Branch circuits return their neutral wires to terminal bars. Design one bar; four share 200 A. Lengths count from its fixing screw.

- Eleven terminals for single wires of 14 to 4 AWG, which enter from the side. The clamping screws are M6 × 1, with heads 7.2 mm across, driven from the front.
- One M4 screw, head 8 mm, fixes the bar to a copper tie that also feeds it.
- At -9.1 mm an M5 bonding screw, head 9.5 mm, must thread through the bar and on into the box behind.
- A moulded fork, 9.3 mm wide, closes round one end at 55.3 mm and keeps the bar from turning. A wall stands at -53.7 mm.
- 60,000 a year.

Eleven terminals and two other screws have to share 109 mm, so the heads set the spacing. Terminals stand 7.8 mm apart, which leaves 0.6 mm between heads. The first lies 8.2 mm from the fixing screw on one side and 17.8 mm on the other, beyond the bonding screw, whose head clears both neighbours by 0.35 mm.

The section is a plain rectangle of 9 × 12.5 mm, so the bar is sawn from an aluminium extrusion, cross-drilled, tapped and tinned. Wire holes of 6.1 mm lie 4.5 mm above the underside. That leaves a floor of 1.45 mm below them and nearly 5 mm of thread above.

At a wire hole about 28 mm² of metal remains. A quarter of the neutral current, 50 A, loads it with 1.8 A/mm² even if it all flows to one end.

CAD program (OpenSCAD, mm):

```openscad
// Neutral bar.

$fn = 96;

BAR_W = 9;
BAR_H = 12.5;
BAR_PITCH = 7.8;
BAR_ENDS = [-53.4, 55];
BAR_R = 0.5;
WIRE_HOLE_D = 6.1;  // 14 to 4 AWG
WIRE_HOLE_Z = 4.5;
BAR_PLACES = [-6:6];  // place 0 takes the fixing screw
BAR_CLEAR = 4.5;  // clearance hole
BAR_EMPTY = -1;
BOND_TAP = 5;
// along the bar, for the heads of the fixing screw and the bonding screw
FIX_ROOM = 8.6;
BOND_ROOM = 9.6;
WIRE_SCREW_D = 6;
eps = 0.01;

function room(place) =
    place == 0 ? FIX_ROOM : place == BAR_EMPTY ? BOND_ROOM : BAR_PITCH;

// Middle of a place along the bar, stepping outwards from place 0.
function bar_place(place) =
    place == 0 ? 0 :
    let (inner = place - sign(place))
    bar_place(inner) + sign(place) * (room(inner) + room(place)) / 2;

wires = [for (i = BAR_PLACES) if (i != 0 && i != BAR_EMPTY) bar_place(i)];

module bar_body() {
    translate([0, BAR_ENDS[1], BAR_H / 2])
        rotate([90, 0, 0])
            linear_extrude(BAR_ENDS[1] - BAR_ENDS[0])
                offset(r = BAR_R)
                    square([BAR_W - 2 * BAR_R, BAR_H - 2 * BAR_R], center = true);
}

// Upright hole from z up through the top of the bar.
module hole(y, d, z) {
    translate([0, y, z])
        cylinder(d = d, h = BAR_H - z + eps);
}

difference() {
    bar_body();
    for (y = wires) {
        translate([0, y, WIRE_HOLE_Z])
            rotate([0, 90, 0])
                cylinder(d = WIRE_HOLE_D, h = BAR_W + 2 * eps, center = true);
        hole(y, WIRE_SCREW_D, WIRE_HOLE_Z);
    }
    hole(0, BAR_CLEAR, -eps);
    hole(bar_place(BAR_EMPTY), BOND_TAP, -eps);
}
```
